- An intermediate gear in a toy's reduction: it slows 3:1 from the gear before it and drives the next at 2.7:1.
- Datum: its own axis, and the fixed face below it as height 0.
- Runs on a fixed steel pin, 2 mm across. A stop above it, a peg 2.2 mm across and 3.4 mm off the axis, stands at 6.6 mm.
- Driven by a 10-tooth pinion, 10.02 mm away, at heights 3.8 to 6.8, profile shift +0.3. The 32-tooth wheel in one piece with it starts at 6.8, reaches 8.4 mm from its axis and so overlaps this gear. The two can sink by 0.2 mm.
- Drives a 27-tooth wheel, 9.27 mm away, at heights 0.7 to 3.4, profile shift −0.3. That wheel's 2 mm pin continues upward past this gear.
- All teeth: module 0.5, 20 degrees.
- About 670 rpm; up to 10 mN m when the toy's clutch slips.
- Greased, indoor use. 100,000 needed a year.

The ratios fix 30 teeth on the wheel and 10 on the pinion. Both are one acetal moulding, formed in the same tool half so that they run true to each other.

Two spots are tight. One is the next gear's pin. The wheel's tips reach 7.9 mm and the pin's near side lies at 8.27, so they pass with 0.37 mm to spare. The other is the driver's wheel overhead. With the stop at 6.6 mm this gear can rise to 6.6 and that wheel can sink from 6.8 to 6.6, so nothing is left between them and their faces can rub. A shorter gear would still rise to the stop, so the stop must come down by 0.2 mm, to 6.4 mm, before the gear is made, and its designer is asked for that: it keeps them 0.2 mm apart and still leaves this gear 0.2 mm of play.

The pinion is 3.9 mm long and spans the driven wheel's whole face. The wheel above it is 2.3 mm wide and lies wholly within its driver. End to end the gear measures 6.2 mm, which leaves 0.4 mm of play under the stop at 6.6 mm, and 0.2 mm once it is down at 6.4 mm.

At 10 mN m the pinion's teeth carry 10/2.5 = 4 N, or 4/(2.7 × 0.5 × 0.3) = 10 MPa, low for acetal. The 2.1 mm bore runs freely on the pin. A groove 0.8 mm deep thins the web between hub and rim.

The part in FreeCAD (millimetres):

```python
"""Second gear. Height 6 here is the fixed face below the gear, the brief's height 0; the gear is drawn 0.2 above it."""

import math
import FreeCAD as App
import Part
from FreeCAD import Vector

LEAD_IN = 0.3
BOX_HALF = 17
MODULE = 0.5
SHIFT = 0.3
BACKLASH = 0.04
PRESSURE_ANGLE = 20
PINION_ADDENDUM, WHEEL_ADDENDUM, DEDENDUM = 0.95, 1.1, 1.2  # contact ratio 1.1 or more when the bores' play parts the gears
STAGES = [(8, 32), (10, 30), (10, 27), (10, 27)]  # pinion and wheel, from the motor on
GEAR_FACES = [(9.8, 12.8, 15.2), (6.2, 10.1, 12.4), (0.5, 6.7, 9.4)]  # each compound gear: pinion's end, shoulder, wheel's face
GEAR_BORE = 2.1


def polar(radius, angle, z):
    return Vector(radius * math.cos(math.radians(angle)), radius * math.sin(math.radians(angle)), z)


def slope(angle):
    return math.tan(math.radians(angle))


def mouth(at, d, lead=LEAD_IN):
    """The chamfer that leads into a hole."""
    return Part.makeCone(d / 2 + lead, d / 2, lead, at)


def toothed(teeth, shift, z):
    """An involute spur gear's outline at height z, a tooth on +x."""
    pitch = MODULE * teeth / 2
    base = pitch * math.cos(math.radians(PRESSURE_ANGLE))
    root = pitch + MODULE * (shift - DEDENDUM)
    tip = pitch + MODULE * (shift + (PINION_ADDENDUM if shift > 0 else WHEEL_ADDENDUM))

    def involute(radius):
        a = math.acos(min(base / radius, 1))
        return math.tan(a) - a

    def half(radius):
        """Half the angle that a tooth fills at that radius."""
        thick = MODULE * (math.pi / 2 + 2 * shift * slope(PRESSURE_ANGLE)) - BACKLASH
        return math.degrees(thick / (2 * pitch) + involute(pitch) - involute(radius))

    middle = 0.55 * max(base, root) + 0.45 * tip
    edges = []
    for k in range(teeth):
        turn = 360 * k / teeth
        rising = [polar(r, turn - half(r), z) for r in (root, middle, tip)]
        falling = [polar(r, turn + half(r), z) for r in (tip, middle, root)]
        following = polar(root, turn + 360 / teeth - half(root), z)
        edges += [
            Part.Arc(*rising).toShape(),
            Part.LineSegment(rising[-1], falling[0]).toShape(),
            Part.Arc(*falling).toShape(),
            Part.LineSegment(falling[-1], following).toShape(),
        ]
    return Part.Face(Part.Wire(edges))


k = 1

end, shoulder, face = GEAR_FACES[k]
wheel = toothed(STAGES[k][1], -SHIFT, shoulder).extrude(Vector(0, 0, face - shoulder))
pinion = toothed(STAGES[k + 1][0], SHIFT, end).extrude(Vector(0, 0, shoulder - end))
gear = wheel.fuse(pinion).removeSplitter()

# the web is thinner than hub and rim
web = Vector(0, 0, face - 0.8)
recess = Part.makeCylinder(MODULE * STAGES[k][1] / 2 - 2, 0.8, web).cut(Part.makeCylinder(4, 0.8, web))
gear = gear.cut(recess)
gear = gear.cut(Part.makeCylinder(GEAR_BORE / 2, 2 * BOX_HALF, Vector(0, 0, -BOX_HALF)))
gear = gear.cut(mouth(Vector(0, 0, end), GEAR_BORE))

result = gear.removeSplitter()
Part.show(result)
```
